A work lamp has to sit above and ahead of a cab's front edge, 520 mm from the middle. The datum is the top edge of the front wall's outer face. The wall is 2 mm steel, leans back 7.5° and is free for 70 mm below that edge. A plastic roof brim, 3.3 mm thick, starts at the datum's height and reaches 6 mm ahead of it. The lamp weighs 0.46 kg, is 85 mm across, and has one M8 thread in its flat back, whose centre lies 106 mm ahead and 62 mm up; it shines level and forward. The cab jolts, which loads the lamp with 20 N in any direction. Ten a year, used indoors.

The bracket has to climb past the brim without touching it, then reach forward. A single folded strip does both, and laser and brake need no tooling for ten pieces.

From the wall up:

- a 45 mm foot that follows the wall's 7.5° lean, for welding;
- a leg that tips further forward, so it passes the brim with about 1.5 mm to spare;
- a level shelf, 83 mm long;
- an upright, 48 mm high, with a 9 mm hole for the lamp's screw, 24 mm above the shelf so that a key gets in behind.

The strip is 50 × 3 mm DC01. The lamp's centre lies some 145 mm ahead of the foot's upper bend and 78 mm above it, so 20 N at its worst angle has a lever of 165 mm and makes 3.3 N m, and 75 mm³ of section modulus brings that to 44 MPa.

The model, in build123d:

```python
"""Front lamp bracket."""

import math
from functools import cache
from build123d import *

BRACKET_T = 3
CLEAR = {3: 3.4, 4: 4.5, 5: 5.5, 6: 6.6, 8: 9, 10: 11, 12: 13.5}  # clearance holes
CAB_X0 = -941
KNEE = 1559
LEAN = 7.5
FRONT_LAMP = (-955, 520, 2318)
LAMP_ARM_L, LAMP_ARM_W, LAMP_ARM_H = 83, 50, 48
CUT = Mode.SUBTRACT
SIDE, END = Plane.XZ, Plane.YZ  # sketches in (x, z) rise toward -y, those in (y, z) toward +x


def sin(degrees):
    return math.sin(math.radians(degrees))


def cos(degrees):
    return math.cos(math.radians(degrees))


def tan(degrees):
    return math.tan(math.radians(degrees))


def outline(*points):
    """A face through (x, y); (x, y, r) is a rounded corner, and (x, y, "arc") lies on an arc between its neighbours."""
    spots, path = [Vector(*p[:2]) for p in points], []
    for k, p in enumerate(points):
        if len(p) < 3 or not p[2] or p[2] == "arc":
            path.append((spots[k], p[-1] == "arc"))
            continue
        back, on = (spots[k - 1] - spots[k]).normalized(), (spots[(k + 1) % len(spots)] - spots[k]).normalized()
        half = back.get_angle(on) / 2
        crown = spots[k] + (back + on).normalized() * (p[2] / sin(half) - p[2])
        path += [(spots[k] + back * (p[2] / tan(half)), False), (crown, True), (spots[k] + on * (p[2] / tan(half)), False)]
    edges = []
    for k, (spot, on_arc) in enumerate(path):
        after, next_on_arc = path[(k + 1) % len(path)]
        if on_arc:
            edges.append(Edge.make_three_point_arc(path[k - 1][0], spot, after))
        elif not next_on_arc and (after - spot).length > 1e-6:
            edges.append(Edge.make_line(spot, after))
    face = Face(Wire(edges))
    return face if face.normal_at().Z > 0 else -face


def disc(d, x=0, y=0):
    return Face(Wire.make_circle(d / 2, Plane((x, y, 0))))


def strip(points, t, r=None):
    """The section of a sheet that is bent along this middle line, with inside radius r."""
    r, spots, sides = r or t, [Vector(*p) for p in points], {1: [], -1: []}
    ways = [(b - a).normalized() for a, b in zip(spots, spots[1:])]
    for k, spot in enumerate(spots):
        a, b = ways[max(k - 1, 0)], ways[min(k, len(ways) - 1)]
        for s, side in sides.items():
            p = spot + Vector(-a.Y - b.Y, a.X + b.X) * (s * t / 2 / (1 + a.dot(b)))
            side.append((p.X, p.Y, 0 if k in (0, len(ways)) else r if s * a.cross(b).Z > 0 else r + t))
    return outline(*sides[-1], *sides[1][::-1])


def slab(faces, z0, z1, on=Plane.XY, mode=Mode.ADD):
    """Extrudes one face or several from z0 to z1 above a plane."""
    faces = faces if isinstance(faces, list) else [faces]
    extrude([on.offset(z0) * face for face in faces], z1 - z0, dir=on.z_dir, mode=mode)


def holes(points, d, z0, z1, on=Plane.XY):
    slab([disc(d, *p) for p in points], z0, z1, on, CUT)


FRONT = Plane((CAB_X0, 0, KNEE), (0, -1, 0), (-cos(LEAN), 0, sin(LEAN)))  # outside of the leaning front, from its knee


def up_front(z):
    return (z - KNEE) / cos(LEAN)


@cache
def make_front_lamp_bracket():
    """Drawn about y = 0, with -x forward and z up; the datum, the top edge of the wall's outer face, lies at x = -849.2, z = 2256."""
    x, _, z = FRONT_LAMP
    foot = [FRONT.from_local_coords((0, up_front(height), 1.5)) for height in (2195, 2240)]
    with BuildPart() as part:
        slab(strip([*[(p.X, p.Z) for p in foot], (x + LAMP_ARM_L, z - LAMP_ARM_H / 2), (x + 1.5, z - LAMP_ARM_H / 2), (x + 1.5, z + LAMP_ARM_H / 2)], BRACKET_T), -LAMP_ARM_W / 2, LAMP_ARM_W / 2, SIDE)
        holes([(0, z)], CLEAR[8], x, x + BRACKET_T, END)
    return part.part


result = make_front_lamp_bracket()
```
